Each end of a robot's upper arm tube must join a cast neck so that it can be taken apart again. Datum: the neck's end face.

- Neck: 136 mm outside, bore 118 mm, 17 mm deep. Over this depth its outside is turned down to 133 mm for a silicone band, 1.5 mm thick, which covers the screws. Twelve M6 screws come in radially, evenly spaced, 8.5 mm below the face, and reach 8.9 mm past the bore.
- At the same depth the neck has a slot for a 4 x 10 mm dowel that sets the angle, midway between two screws.
- Tube: aluminium, 100 mm outside, bored to 91.2 mm for 82 mm. This end is joined for good.
- Bending: 1,176 N m at worst.
- Power and signal cores with plugs up to 21 mm wide pass through the middle.
- Indoors, wiped wet.
- 600 a year.

One side is permanent and the other removable, so the fitting is a spigot and a sleeve with a flange between. It is turned from thick-walled 6061-T6 tube, which saves boring out the cable way and matches the link tube.

The sleeve is 91 mm in diameter, leaving 0.1 mm all round for epoxy, and 80 mm long. Carried as shear along the bond, 1,176 N m gives 1,176,000 / (π x 45.5² x 80) = 2.3 MPa. The sleeve's wall is 4 mm, and at its root the bending stress is about 52 MPa.

The spigot is 117.95 mm in diameter, 0.05 mm under the neck's bore, and 16.5 mm long, so the 8 mm flange seats first. Its wall is 16 mm thick, because the radial threads are 10.5 mm deep and blind. A reamed hole 6 mm deep holds the dowel tight. The narrowest bore is 83 mm, ample for the plugs.

The part in build123d (millimetres):

```python
"""Upper arm fitting."""

import math
from typing import NamedTuple
from build123d import *

PITCH = {3: 0.5, 4: 0.7, 5: 0.8, 6: 1, 8: 1.25, 10: 0.75, 12: 1.75, 16: 2}  # all coarse, but for M10
FIT = 0.05  # play of a pilot, taken off the shaft
PRESS = 0.02  # a reamed seat for a dowel is this much tight
LEAD = 0.5  # lead-in chamfer
UPPER_TUBE = (100, 5)
SLEEVE_L, SLEEVE_WALL = 80, 4  # of the end fittings
SLEEVE_SKIM, SLEEVE_BOND = 0.6, 0.1  # a side: bored out of a tube's end for the sleeve, and left for the epoxy
BAND_T = 1.5
PIN_D, PIN_L = 4, 10  # clocks a spigot in its neck


class Socket(NamedTuple):
    """A neck's end: a spigot enters its bore, and a ring of radial screws under a band holds it."""

    name: str
    d: float
    bore: float
    depth: float
    screw: int
    screw_l: int
    count: int
    ring: float  # wall of the spigot

    @property
    def seat(self):
        return self.d - 2 * BAND_T


ARM_SOCKET = Socket("Upper arm", 136, 118, 17, 6, 16, 12, 16)


class Fitting(NamedTuple):
    """Joins a link tube to a neck."""

    name: str
    socket: Socket
    tube: tuple
    flange: float


ARM_FITTING = Fitting("Upper arm fitting", ARM_SOCKET, UPPER_TUBE, 8)


class Holes(NamedTuple):
    """A pattern of like holes. Each place has its z pointing out of the work. kind: drill, tap or ream."""

    places: list
    d: float
    depth: float
    kind: str = "drill"
    blind: bool = False
    sink: float = 0
    recess: tuple = ()

    @property
    def core(self):
        return round((self.d - PITCH[self.d]) * 10 + 0.01) / 10 if self.kind == "tap" else self.d

    @property
    def drilled(self):
        return self.depth + (2 * PITCH[self.d] if self.kind == "tap" else 0)


def around(d, angles, z):
    """Places on a cylinder, facing outward."""
    return [Rot(0, 0, a) * Pos(d / 2, 0, z) * Rot(0, 90, 0) for a in angles]


def hole_form(h):
    r, core = h.d / 2, h.core / 2
    mouth = [(h.sink / 2 + 0.2, 0.2), (r, r - h.sink / 2)] if h.sink else [(h.recess[0] / 2, 0.2), (h.recess[0] / 2, -h.recess[1]), (r, -h.recess[1])] if h.recess else [(r, 0.2)]
    floor = [(r, -h.depth), (core, -h.depth)] if h.kind == "tap" else []
    end = [*floor, (core, -h.drilled), (0, -h.drilled)] if h.blind else [(r, -h.depth - 1), (0, -h.depth - 1)]
    with BuildPart() as form:
        revolve(outline([(0, 0.2), *mouth, *end]), Axis.Z)
    return form.part


def cut_holes(patterns):
    for h in patterns:
        form = hole_form(h)
        with Locations(*h.places):
            add(form, mode=Mode.SUBTRACT)


def broken(points):
    """Corners of an outline; a third number chamfers that corner."""
    out = []
    for before, p, after in zip([points[-1], *points], points, [*points[1:], points[0]]):
        for q in (before, after) if len(p) == 3 else ():
            share = p[2] / math.dist(p[:2], q[:2])
            out.append((p[0] + (q[0] - p[0]) * share, p[1] + (q[1] - p[1]) * share))
        out += [p] if len(p) == 2 else []
    return out


def outline(points, plane=Plane.XZ):
    with BuildSketch(plane) as sketch:
        Polygon(*broken(points), align=None)
    return sketch.sketch


SINK = 0.4  # a radial screw's head lies this far under the band


def screw_angles(s):
    return [(k + 0.5) * 360 / s.count for k in range(s.count)]


def spigot_holes(s):
    """Threads for the radial screws and the seat of the locating pin; z = 0 is the neck's end."""
    grip = s.screw_l + SINK - (s.seat - s.bore) / 2
    return [Holes(around(s.bore - FIT, screw_angles(s), -s.depth / 2), s.screw, round(grip + 1.5 * PITCH[s.screw] + 0.1, 1), "tap", True),
            Holes(around(s.bore - FIT, [0], -s.depth / 2), PIN_D - PRESS, PIN_L - 4, "ream", True)]


def fitting_profile(f):
    """z = 0 bears on the neck's end; the spigot lies below, the sleeve for the tube above."""
    s, sleeve, low, top = f.socket, f.tube[0] / 2 - f.tube[1] + SLEEVE_SKIM - SLEEVE_BOND, 0.5 - f.socket.depth, f.flange + SLEEVE_L
    spigot, inner, bore = (s.bore - FIT) / 2, s.bore / 2 - s.ring, sleeve - SLEEVE_WALL
    step = f.flange + 2 if inner < bore else 0
    inside = [(bore, top, LEAD), (bore, step), (inner, step)]
    return [(inner, low, LEAD), (spigot, low, LEAD), (spigot, 0), (s.d / 2, 0), (s.d / 2, f.flange, min(3, (s.d - f.tube[0]) / 2 + 0.3)), (sleeve, f.flange), (sleeve, top, 1), *inside]


f = ARM_FITTING

with BuildPart() as fitting:
    revolve(outline(fitting_profile(f)), Axis.Z)
    cut_holes(spigot_holes(f.socket))

result = fitting.part
```
